Four posts hold the front half of a quadcopter's top plate 32 mm above its lower plate. An M3 × 8 screw enters each end, through 2.5 mm of plate below and 2 mm above. The upright edge of a camera plate comes to 3.2 mm from the post's axis.

The battery sits on the top plate and presses with 65 N in a hard climb; eight posts share that, though a crash may put it all on one. The owner will undo these screws for repairs. Keep the post light. Quantity: 80,000 a year.

At 5 mm diameter the post clears the camera plate by 0.7 mm and keeps a 1 mm wall round the M3 threads, 0.85 mm in the knurl's grooves. Even if one post took the whole 65 N, the threaded section of 12.6 mm² would see only 5 MPa. So 6061-T6 is strong enough, at about a third of steel's weight, and turns quickly from bar.

The screws reach 5.5 mm in below and 6 mm above. Threads 7.5 mm deep let both heads clamp before the screws bottom, and the 9.5 mm drilled depth leaves room for the tap. The middle stays solid. A 3.2 mm countersink at each mouth helps the screw start, and 0.3 mm chamfers take off the sharp outer edges.

The screws are set in thread lock. When the owner undoes one, a smooth round post can turn with it, and nothing on it gives pliers a grip. So the post has a fine straight knurl from 1 to 7 mm from each end, with 26 grooves 0.3 mm deep. It is rolled before drilling, while the bar is solid, and is at most 5.3 mm over the crests, which still clears the camera plate by 0.55 mm.

The part in CadQuery (millimetres):

```python
"""Long standoff."""

import math
import cadquery as cq

M3_CORE = 2.5
LONG_POST = 32  # gap between the plates; leaves room for a battery strap above the electronics
POST_D, POST_THREAD, POST_DRILL, POST_CHAMFER, POST_MOUTH = 5, 7.5, 9.5, 0.3, 3.2
POST_KNURL = (1, 7)  # from each end: a grip for pliers, rolled before drilling
KNURL_D, KNURL_DEPTH, KNURL_GROOVES = 5.3, 0.3, 26  # over the crests; straight 90-degree grooves


def drilled():
    """The threaded blind hole at the lower end, with its countersunk mouth and drill point."""
    point = M3_CORE / 2 / math.tan(math.radians(59))
    return (
        cq.Workplane("XZ")
        .polyline([
            (0, 0),
            (POST_MOUTH / 2, 0),
            (3 / 2, POST_MOUTH / 2 - 3 / 2),
            (3 / 2, POST_THREAD),
            (M3_CORE / 2, POST_THREAD),
            (M3_CORE / 2, POST_DRILL),
            (0, POST_DRILL + point),
        ])
        .close()
        .revolve(360, (0, 0), (0, 1))
    )


def standoff(length):
    post = cq.Workplane("XY").circle(POST_D / 2).extrude(length).edges("%CIRCLE").chamfer(POST_CHAMFER)
    grip = POST_KNURL[1] - POST_KNURL[0]
    for z in (POST_KNURL[0], length - POST_KNURL[1]):
        plane = cq.Workplane("XY", origin=(0, 0, z))
        band = plane.circle(KNURL_D / 2).extrude(grip)
        grooves = (
            plane.polarArray(KNURL_D / 2, 0, 360, KNURL_GROOVES)
            .polygon(4, 2 * KNURL_DEPTH)
            .extrude(grip)
        )
        post = post.union(band).cut(grooves)
    hole = drilled()
    return post.cut(hole).cut(hole.mirror("XY", (0, 0, length / 2)))


result = standoff(LONG_POST)
```
